- Keeps a hand control's spindle in its plate, with enough friction for the control to stay where it is put.
- Spindle: steel, 3.96 mm in diameter, plain and round here; it turns 20° each way.
- Against the plate lies a wave washer, 9 mm across with a 4.3 mm hole. It works in a gap of 0.7 mm between plate and collar.
- The fitter must be able to set that gap and the friction by sliding the part along the spindle, then lock it from the side.
- Room: 9 mm along the spindle from the plate. On one side an edge passes 5.5 mm from the axis during assembly, and nothing may reach it.
- Hand loads only; 100 a year.

The gap has to be set at assembly, so a groove or shoulder on the spindle would fix it too early. A plain ring with a set screw can be slid up to the washer, tried and locked.

It is turned from free-cutting brass bar, with the bore reamed to 4 mm in the same chucking as the face, so that it presses squarely on the washer. The ring is 8 mm across and 5 mm long. With the 0.7 mm gap it takes 5.7 of the 9 mm available.

Its wall is 2 mm thick, which gives an M2 screw five threads. The screw sits in the middle of the length. A 3 mm screw then stands out to 5 mm from the axis, and still passes the edge at 5.5 mm. A 0.2 mm chamfer leaves the face 7.6 mm across, which still covers most of the washer's 9 mm ring.

CAD program (build123d, mm):

```python
"""Control collar."""

import math
from build123d import *

CONTROL_D = 4
CUT = Mode.SUBTRACT


def section(outline, bore=()):
    """Half the section of a turned piece, from points (diameter, z) or (diameter, z, radius of the arc to it)."""
    inside = [(d, z) for d, z in reversed(bore)] or [(0, outline[-1][1]), (0, outline[0][1])]
    points = [*outline, *inside]
    with BuildSketch(Plane.XZ) as half:
        with BuildLine():
            for a, b in zip(points, points[1:] + points[:1]):
                start, end = (a[0] / 2, a[1]), (b[0] / 2, b[1])
                if math.dist(start, end) > 1e-6:
                    RadiusArc(start, end, b[2]) if len(b) > 2 else Line(start, end)
        make_face()
    return half.sketch


def stepped(*steps, start=0, lead=0.2):
    """The outline of a shaft of steps (diameter, length), with a lead-in at both ends."""
    points, z = [], start
    for d, length in steps:
        points += [(d, z), (d, z + length)]
        z += length
    first, last = steps[0][0], steps[-1][0]
    return [(first - 2 * lead, start), (first, start + lead), *points[1:-1], (last, z - lead), (last - 2 * lead, z)]


def turned(outline, bore=0):
    with BuildPart() as part:
        revolve(section(outline, [(bore, outline[0][1]), (bore, outline[-1][1])] if bore else ()), Axis.Z)
    return part.part


def hole(at, along, d, depth, point=False):
    """The room that a drill leaves, from its mouth inward; point: with the cone of a twist drill."""
    return Plane(at, z_dir=along) * turned([(d, 0), (d, depth), *([(0, depth + 0.3 * d)] if point else [])])


CONTROL_COLLAR = stepped((8, 5))

with BuildPart() as collar:
    add(turned(CONTROL_COLLAR, CONTROL_D))
    add(hole((0, 0, 2.5), (1, 0, 0), 2, 5), mode=CUT)

result = collar.part
```
